Each end of a servomotor's stator core needs a piece that insulates it and guides the coils as they are wound. One design serves both ends: 6,000 a year.

Heights are from the core's end face, radii from its axis.
- Core: bore radius 25; twelve teeth 7 mm wide, between radius 26.5 and 38.5; four 2.5 mm holes at radius 40, every 90°, on teeth.
- Slot liners of paper stand 3 mm proud, along the slots' outline.
- Wire of 0.85 mm is wound round every tooth, from radius 27.7 to 38.1, and builds up to 5.3 mm thick at the outside.
- After winding, a wedge slides endwise into each slot and shuts its mouth. Its edges run between 26.8 and 27.6 out along the teeth, just inside the coils.
- At the rear, a wiring ring lies on the piece at height 10.
- The housing's bore is 86.5 mm at its narrowest, and the 49 mm rotor passes inside.

The winding runs at about 131 °C on a 400 V supply, and is later cast in resin.

This shape of saddles and walls is a job for moulding, and 131 °C calls for a stiff plastic that keeps its shape: PPS-GF40.

The base is 3 mm thick and has the slots' own outline, so it backs the paper liners right to their ends. On each tooth sits a saddle, rounded 1.5 mm so that the wire doesn't kink, with its top at 4.5. With 5.3 mm of turns on it, the coil ends at 9.8. The outer wall is 10 high, so it holds the coil back and carries the wiring ring clear of it.

The inner walls stop at 7.5, since the coil is thinner there. A step on each keeps the turns beyond radius 27.7.

Pockets 2.5 deep under the saddles leave 2 mm of plastic above them, near the other walls' thickness, so they don't sink. Four tapered 2.2 mm pegs locate the cap. It is 83 across and drops into the housing freely.

The part in CadQuery (millimetres):

```python
"""End cap. Insulates the end of the stack: a rounded saddle on each tooth, between two walls that keep the coil in."""

from math import atan2, cos, degrees, hypot, radians, sin, tan
import cadquery as cq

STATOR_BORE = 50
SLOTS, TOOTH_W, TOOTH_TIP, SLOT_FLOOR, SLOT_MOUTH, SLOT_R = 12, 7, 26.5, 38.5, 3, 0.5
HALF_SLOT = 180 / SLOTS
PEG_R = 40
PEG_D = 2.2
PEG_H = 2.5
LINER_PROUD = 3
CAP_D, CAP_BORE, CAP_TOOTH_H, CAP_TOOTH_R, CAP_INNER_H, CAP_OUTER_H = 83, 50.4, 4.5, 1.5, 7.5, 10
CAP_INNER_W, CAP_POCKET = 10.4, (9, 3.4, 2.5)
COIL_FROM = 27.7


def polar(r, angle):
    return r * cos(radians(angle)), r * sin(radians(angle))


def turned(point, angle):
    return polar(hypot(*point), degrees(atan2(point[1], point[0])) + angle)


def pinwheel(point):
    return [turned(point, 90 * k) for k in range(4)]


def lean(angle, height):
    return tan(radians(angle)) * height


TEETH = [360 / SLOTS * k for k in range(SLOTS)]
PEGS = pinwheel((PEG_R, 0))
SLOT_TIP, SLOT_ROOT = (turned((u, -TOOTH_W / 2), HALF_SLOT) for u in (TOOTH_TIP, SLOT_FLOOR))
SLOT_APEX = (SLOT_FLOOR / cos(radians(HALF_SLOT)), 0)
SLOT_THROAT = ((TOOTH_TIP - SLOT_MOUTH / 2 * sin(radians(HALF_SLOT))) / cos(radians(HALF_SLOT)), SLOT_MOUTH / 2)


def both_sides(half):
    return [*half, *[(x, -y) for x, y in half[::-1] if y]]


SLOT = both_sides([(STATOR_BORE / 2 - 1, SLOT_MOUTH / 2), SLOT_THROAT, SLOT_TIP, SLOT_ROOT, SLOT_APEX])


def all_round(body, start=0):
    """One copy of the body per tooth."""
    copies = [body.val().rotate(cq.Vector(0, 0, 0), cq.Vector(0, 0, 1), start + tooth) for tooth in TEETH]
    return cq.Workplane(obj=cq.Compound.makeCompound(copies))


def slots():
    slot = (
        cq.Workplane()
        .polyline(SLOT)
        .close()
        .extrude(LINER_PROUD)
        .edges("|Z")
        .filter(lambda e: e.Center().x > STATOR_BORE / 2 and abs(abs(e.Center().y) - SLOT_MOUTH / 2) > 0.01)
        .fillet(SLOT_R)
    )
    return all_round(slot, HALF_SLOT)


def cap_pockets():
    """Each saddle of the end cap is cored out from below."""
    outline = cq.Sketch().rect(*CAP_POCKET[:2]).vertices().fillet(1)
    pocket = cq.Workplane().placeSketch(outline).extrude(CAP_POCKET[2], taper=2)
    return all_round(pocket.translate(((TOOTH_TIP + SLOT_FLOOR) / 2, 0, 0)))


def wall_flats(r):
    """Corners of the outer wall's inside, with a flat at r behind each tooth."""
    return [polar(r / cos(radians(HALF_SLOT)), tooth + HALF_SLOT) for tooth in TEETH]


base = cq.Workplane().circle(CAP_D / 2).circle(CAP_BORE / 2 - 0.5).extrude(LINER_PROUD).cut(slots())

# outer wall
wall_h = CAP_OUTER_H - LINER_PROUD
coil_space = (
    cq.Workplane(origin=(0, 0, LINER_PROUD))
    .polyline(wall_flats(SLOT_FLOOR))
    .close()
    .extrude(wall_h, taper=-degrees(atan2(0.15, wall_h)))
    if False
    else cq.Workplane(
        obj=cq.Solid.makeLoft(
            [
                cq.Wire.makePolygon([cq.Vector(x, y, z) for x, y in wall_flats(r)], close=True)
                for r, z in ((SLOT_FLOOR, LINER_PROUD), (SLOT_FLOOR + 0.15, CAP_OUTER_H))
            ],
            True,
        )
    )
)
outer_wall = (
    cq.Workplane(origin=(0, 0, LINER_PROUD))
    .circle(CAP_D / 2)
    .workplane(offset=wall_h)
    .circle(CAP_D / 2 - 0.15)
    .loft()
    .cut(coil_space)
)

# inner wall; its step holds the coil off the wedge's way
step_w = TOOTH_W - 1
inner_wall = (
    cq.Workplane(origin=(0, 0, LINER_PROUD))
    .polyline(
        both_sides(
            [
                (TOOTH_TIP - 5, -CAP_INNER_W / 2),
                (TOOTH_TIP, -CAP_INNER_W / 2),
                (TOOTH_TIP, -step_w / 2),
                (COIL_FROM, -step_w / 2),
            ]
        )
    )
    .close()
    .extrude(CAP_INNER_H - LINER_PROUD, taper=1)
)

# saddle
flat = TOOTH_W / 2 - CAP_TOOTH_R
bend = polar(CAP_TOOTH_R, 45)
saddle = (
    cq.Workplane("YZ", origin=(TOOTH_TIP - 0.5, 0, 0))
    .moveTo(TOOTH_W / 2, LINER_PROUD)
    .threePointArc((flat + bend[0], LINER_PROUD + bend[1]), (flat, CAP_TOOTH_H))
    .lineTo(-flat, CAP_TOOTH_H)
    .threePointArc((-flat - bend[0], LINER_PROUD + bend[1]), (-TOOTH_W / 2, LINER_PROUD))
    .close()
    .extrude(SLOT_FLOOR - TOOTH_TIP + 1)
)

bore = cq.Workplane(obj=cq.Solid.makeCone(CAP_BORE / 2, CAP_BORE / 2 + lean(1, CAP_OUTER_H), CAP_OUTER_H))

cap = base.union(outer_wall).union(all_round(inner_wall.union(saddle))).cut(cap_pockets()).cut(bore)
for x, y in PEGS:
    peg = cq.Solid.makeCone(PEG_D / 2 - 0.15, PEG_D / 2, PEG_H, pnt=cq.Vector(x, y, -PEG_H))
    cap = cap.union(cq.Workplane(obj=peg))

result = cap
```
